A launcher's head turns on a vertical polycarbonate pivot, 7.8 mm in diameter and plain round. Your part joins that pivot to the link that swings it. If someone pushes the head aside or holds it, the joint must slip at about 0.3 N m, then carry on working; otherwise the motor's gears suffer.

The pivot's bush ends at height 0 and the pivot at 6.1 mm. The link's underside runs at 2.8 mm; it is 2.9 mm thick with a 4.8 mm eye, and 53 mm between centres. It comes from a crank of 5.8 mm throw, 62.3 mm from the pivot. The head should swing at least 15° each way, but under 20°. The link's force reaches 18 N.

The slip must be adjustable when the unit is built. There is no lubrication. Yearly need: 12,000.

Slipping at a set torque calls for a friction grip, so the hub is a slit collar that a 2.2 mm screw draws together over a wave washer. The washer keeps the force steady as the plastic settles.

The screw sits 8.5 mm from the pivot's centre, and the collar hinges at its far wall, 4.7 mm behind it. A washer force of 45 N thus becomes 45 × 13.2 / 4.7 = 126 N on each side of the pivot. With a friction of 0.3 on 3.9 mm radius the grip is 2 × 0.3 × 126 × 3.9 = 295 N mm. Friction varies, so this needs a test.

The collar is 5.8 mm high and its wall 1.5 to 1.6 mm thick, thin enough to close. The slit tapers from 1.6 to 1 mm for the mould.

A 21 mm arm gives about 17° each way. It is 2.5 mm thick and carries a 4.6 by 3.2 mm peg, on which the link turns freely under a washer. Acetal suits both the dry peg and the moulded collar.

CAD program (CadQuery, mm):

```python
"""Lever. Its slit collar is the slip clutch of the head's swing: a wave washer's 45 N draw it on the pivot, and it slips at 0.3 N m.
That is 2.4 N at the head's front end, 126 mm from the pivot, and up to 0.09 N m at the gear motor. A head that was pushed aside meets a fixed stop about 4 degrees past its swing, and the next swing slips it back to within those 4 degrees.
z = 0 is the lever's underside, 0.3 mm above the end of the pivot's bush."""

from math import acos, cos, degrees, radians, sin, tan
import cadquery as cq

FINE, SHUT_OFF = 0.6, 3  # mould draft: on deep walls, ribs and bores; at notches, where steel shuts on steel
SMALL_PILOT, SMALL_CLEAR = 1.75, 2.4  # holes for 2.2 thread-forming screws
PIVOT_D = 8
LEVER_L = 21
ARM_T = 2.5
PEG_D = 4.6
PEG_H = 3.2
EYE_R = 4.3
LEVER_HUB, LEVER_HUB_D, LEVER_SLIT, LEVER_EARS, LEVER_SCREW_Y = 5.8, 11, 1, (-5.5, 3.2), 8.5
X = cq.Vector(1, 0, 0)
Z = cq.Vector(0, 0, 1)


def lean(depth, draft=FINE):
    return depth * tan(radians(draft))


def polar(r, angle, centre=(0, 0)):
    return centre[0] + r * cos(radians(angle)), centre[1] + r * sin(radians(angle))


def peg(at, way, d, length, draft=0):
    """A boss, pin or hole of diameter d at its root."""
    if draft:
        return cq.Solid.makeCone(d / 2, d / 2 - lean(length, draft), length, cq.Vector(at), way)
    return cq.Solid.makeCylinder(d / 2, length, cq.Vector(at), way)


def pilot(at, way, d, depth, draft=FINE):
    """A screw's or pin's hole with its lead-in."""
    return peg(at, way, d, depth, draft).fuse(cq.Solid.makeCone(d / 2 + 0.4, d / 2 - 0.1, 0.5, cq.Vector(at), way))


def arm(length, hub_r):
    """A flat arm with a hollow peg for the link; z = 0 is its underside."""
    eye_r = EYE_R - 0.6
    spread = degrees(acos((hub_r - eye_r) / length))
    stud = (
        cq.Workplane("XY", origin=(length, 0, ARM_T))
        .circle(PEG_D / 2)
        .extrude(PEG_H)
        .faces(">Z")
        .chamfer(0.3)
    )
    return (
        cq.Workplane("XY")
        .moveTo(*polar(hub_r, spread))
        .threePointArc((-hub_r, 0), polar(hub_r, -spread))
        .lineTo(*polar(eye_r, -spread, (length, 0)))
        .threePointArc((length + eye_r, 0), polar(eye_r, spread, (length, 0)))
        .close()
        .extrude(ARM_T)
        .union(stud)
        .cut(pilot((length, 0, ARM_T + PEG_H), -Z, SMALL_PILOT, ARM_T + PEG_H))
    )


def lever_ears():
    left, right = LEVER_EARS
    return (
        cq.Workplane("XY", origin=(left, 1, 0))
        .box(right - left, LEVER_SCREW_Y + 2.1, LEVER_HUB, centered=False)
        .edges("|Z")
        .fillet(0.6)
    )


def lever_screw_hole():
    left, right = LEVER_EARS
    at = (right, LEVER_SCREW_Y, LEVER_HUB / 2)
    return peg(at, -X, SMALL_CLEAR, right).fuse(peg(at, -X, SMALL_PILOT, right - left))


def lever_slit():
    half = LEVER_SLIT / 2 + lean(LEVER_HUB, SHUT_OFF)
    return (
        cq.Workplane("XY")
        .center(0, (LEVER_HUB_D + 2) / 2)
        .rect(2 * half, LEVER_HUB_D + 2)
        .extrude(LEVER_HUB, taper=SHUT_OFF)
    )


result = (
    arm(LEVER_L, LEVER_HUB_D / 2)
    .union(cq.Workplane(obj=peg((0, 0, 0), Z, LEVER_HUB_D - 0.1, LEVER_HUB, FINE)))
    .union(lever_ears())
    .cut(pilot((0, 0, 0), Z, PIVOT_D - 0.2, LEVER_HUB, 0))
    .cut(lever_screw_hole())
    .cut(lever_slit())
)
```
